The two film rollers on our wrapper each need a lower stub axle, so 600 a year. It stands in a 6003 ball bearing, 17 x 35 x 10 mm, sunk flush into a base plate; the bearing's underside is zero and the plate's top is at 10 mm. This bearing fixes the roller's height and carries its weight, up to 8 kg. The roller's tube begins at 32.3 mm. Inside it a steel hub with a 20 mm bore starts at 35.3 mm and is 40 mm long. Film pulls sideways with about 230 N at this end, at up to 336 rpm. The roller has to run true, so please avoid anything that heat could warp.

Running true matters more here than strength. At the hub's mouth, 30 mm above the bearing's middle, 230 N make 7 N m, or 9 MPa in a 20 mm shaft. So I avoid welding and press the journal into the hub: 20.05 mm in a 20 mm bore, over the full 40 mm, which also keeps it square. A 1 mm taper at the tip starts the press.

The material is C45 bright bar, 22.2 mm, left at its drawn size between bearing and hub. Its upper edge stops against the hub at 35.3 mm and so sets the roller's height.

The bearing's seat is 17.01 mm, a light press, and 10 mm long. Above it a 20.5 mm shoulder, 2 mm high, puts the weight on the inner ring only and stays clear of the shield. The foot ends flush with the bearing and is chamfered. The whole part is 75.3 mm long, turned one end after the other.

CAD program (FreeCAD, mm):

```python
"""Roller journal. The lower end of a stretch roller; its 6003 bearing stands on z = 0."""

import FreeCAD as App
import Part
from FreeCAD import Vector

PL13 = 12.7
LEAD_IN = 0.5
SNUG = 0.01
BASE_UNDER = 80
BASE_TOP = BASE_UNDER + PL13
CORE_LENGTH = 525
CORE_FOOT = 115
STRETCH_BAR = 22.225
DISC_INSET = 3
DISC_LENGTH = 40
DISC_BORE = 20
DISC_PRESS = 0.05
JOURNAL_SHOULDER = 20.5
DISC_HEIGHTS = (CORE_FOOT + DISC_INSET, CORE_FOOT + CORE_LENGTH - DISC_INSET - DISC_LENGTH)
JOURNAL_FOOT = BASE_TOP - 10


def turned(*corners):
    """Revolves a half section, given as (diameter, z), about z."""
    points = [Vector(d / 2, 0, z) for d, z in corners]
    half = Part.Face(Part.makePolygon(points + points[:1]))
    return Part.makeSolid(half.revolve(Vector(0, 0, 0), Vector(0, 0, 1), 360).Shells[0])


seat, press, hub = 17 + SNUG, DISC_BORE + DISC_PRESS, DISC_HEIGHTS[0] - JOURNAL_FOOT
journal = turned((0, 0), (seat - 1, 0), (seat, LEAD_IN), (seat, 10), (JOURNAL_SHOULDER, 10), (JOURNAL_SHOULDER, 12), (STRETCH_BAR, 12), (STRETCH_BAR, hub), (press, hub),
                 (press, hub + DISC_LENGTH - 1), (press - 1, hub + DISC_LENGTH), (0, hub + DISC_LENGTH))

result = journal
Part.show(result)
```
